Ten times a year we need the tray of a battery drawer that slides under a field robot's floor, in dust and splashes. The battery is 210 mm wide, 680 long and 58 high, has its long edges chamfered by 4 mm, and weighs 17 kg; each side has two M5 threads, 29 mm above its underside and 280 mm either side of its middle, and a plug stands 14 mm out of its rear end and must stay free. The tray runs in a tunnel 228 mm wide inside, on two plastic strips 20 mm wide whose centres lie 60 mm either side of the middle, with 63 mm of height above them at the tunnel's mouth. Its front end is welded to a steel front plate, and a fitter may hold the loaded drawer by that plate alone.

Held by its front alone, the loaded tray, which itself weighs 2.6 kg, sees (17 + 2.6) × 9.81 × 0.35 = 67 Nm. A channel takes that easily: 2 mm steel with sides 44 mm high is stressed to less than 30 MPa, even with a window in its floor. Steel also welds straight to the front plate. It is laser cut, folded twice, and powder coated after welding.

- **Width:** 212.4 mm inside, which gives the battery 1.2 mm a side for folding errors. Outside, nearly 6 mm a side stays free in the tunnel.
- **Length:** 700 mm. The rear is open, and the plug stands 4 mm beyond it.
- **Window:** 80 by 600 mm, to save weight. It ends 10 mm short of the plastic strips, so they always bear on plain sheet.
- **Screw holes:** 5.8 mm for M5, to take up the folds' tolerance.

The model, in CadQuery:

```python
"""Battery tray, drawn at its place in the robot: its middle is at x = 0, its front end at y = -490,
and the battery's middle at y = -140, with its underside at z = 371 over the ground."""

import cadquery as cq

CLEAR = {2: 2.4, 2.5: 2.9, 3: 3.4, 4: 4.5, 5: 5.5, 6: 6.6, 8: 9}  # ISO 273
COVER = 2
FOLD_PLAY = 0.6
TUNNEL_FROM = -490
TUNNEL_Z = 366
TRAY_LONG, TRAY_HIGH, TRAY_WINDOW, GLIDE, BATTERY = 700, 44, (80, 600), (20, 690, 3), (210, 680, 58)
TRAY_HALF = BATTERY[0] / 2 + 2 * FOLD_PLAY
BATTERY_SCREWS = (-280, 280)

TRAY_Z = TUNNEL_Z + GLIDE[2] + COVER
BATTERY_PLACE = cq.Vector(0, TUNNEL_FROM + TRAY_LONG / 2, TRAY_Z)


def fold_channel(half, length, height):
    """A sheet metal channel from the size of its inside; its bends have an inside radius of one thickness."""
    inside = (
        cq.Workplane("XY")
        .box(2 * half, length, height, centered=(True, True, False))
        .edges("|Y and <Z")
        .fillet(COVER)
    )
    return (
        cq.Workplane("XY", origin=(0, 0, -COVER))
        .box(2 * (half + COVER), length, height + COVER, centered=(True, True, False))
        .edges("|Y and <Z")
        .fillet(2 * COVER)
        .cut(inside)
    )


def make_tray():
    window = (
        cq.Workplane("XY", origin=(0, 0, -COVER))
        .placeSketch(cq.Sketch().rect(*TRAY_WINDOW).vertices().fillet(15))
        .extrude(COVER)
    )
    screw_holes = (
        cq.Workplane("YZ", origin=(0, 0, TRAY_HIGH - 15))
        .pushPoints([(y, 0) for y in BATTERY_SCREWS])
        .circle((CLEAR[5] + 0.3) / 2)
        .extrude(TRAY_HALF + 2 * COVER, both=True)
    )
    tray = fold_channel(TRAY_HALF, TRAY_LONG, TRAY_HIGH).cut(window).cut(screw_holes)
    return tray.translate(BATTERY_PLACE)


result = make_tray()
```
